- Holds the rear end of an arm that supports the drive sprocket's outer bearing on a tracked robot base.
- It stands on the outer end of a steel bar that runs across the base and is 40 mm wide; the bar's top is the datum. Its outer face must be flush with the bar's end, since the arm lies against it.
- The arm's M10 bolt crosses it 70 above the datum, through a welded-in bush of 15.8 diameter and 20 length.
- A bracket tube, 40 high and 20 across, butts against its sprocket side, centred at the same 70. A 2 mm plate closes the top, level with the bracket's upper face.
- The track's lugs pass 110 above the datum.
- Loads: 2.24 kN along the base, at the bolt; a sideways knock of 600 N on the arm, 275 from the bolt toward the sprocket.
- Wet and muddy. 400 a year.

The bolt's pull bends the foot by 2.24 kN x 70 mm = 157 N m, along the base. I use 40 x 20 x 2 S355 box tube with its 40 mm side in that direction. The foot then sees about 75 MPa, and the tube is exactly as wide as the bar below. Its 20 mm side matches the bush and the bracket. The knock twists it by 600 N x 275 mm = 165 N m, about 60 MPa in shear, which the closed section takes. It also bends the foot sideways by 600 N x 70 mm = 42 N m, about 30 MPa. Together with the pull that makes an equivalent stress of about 150 MPa, against a yield of 355 MPa.

The length is 88 mm: the bracket's top lies at 90, less the 2 mm cover. It is sawn square at both ends.

One 16 mm hole goes across through both walls, 70 from the foot. The bush drops in with 0.2 mm of play and is welded. It takes the bolt's clamping force, which would otherwise press the thin walls together.

CAD program (FreeCAD, mm):

```python
"""Upright, lying along X with the origin at its middle: the foot, which stands on the bar's top, is at X = -44."""

import FreeCAD as App
import Part
from FreeCAD import Vector

TUBE_W = 40
TUBE_H = 20
TUBE_WALL = 2
CAP_T = 2
LADDER_TOP = 150
DRIVE_Z = 220
BUSH_HOLE = 16
UPRIGHT_L = DRIVE_Z + TUBE_W / 2 - CAP_T - LADDER_TOP


def rounded_bar(length, w, h, radius):
    """Solid bar along X, centred on the origin, with its long edges rounded."""
    bar = Part.makeBox(length, w, h, Vector(-length / 2, -w / 2, -h / 2))
    long_edges = [e for e in bar.Edges if e.BoundBox.XLength > length / 2]
    return bar.makeFillet(radius, long_edges)


def box_tube(length, w=TUBE_W, h=TUBE_H, wall=TUBE_WALL, across=()):
    """Box tube along X. Holes: across (x, z, d)."""
    tube = rounded_bar(length, w, h, wall + 1)
    tube = tube.cut(rounded_bar(length, w - 2 * wall, h - 2 * wall, 1))
    for x, z, d in across:
        tube = tube.cut(Part.makeCylinder(d / 2, w, Vector(x, -w / 2, z), Vector(0, 1, 0)))
    return tube


ON_EDGE = {"w": TUBE_H, "h": TUBE_W}

result = box_tube(length=UPRIGHT_L, **ON_EDGE, across=[(DRIVE_Z - LADDER_TOP - UPRIGHT_L / 2, 0, BUSH_HOLE)])
Part.show(result)
```
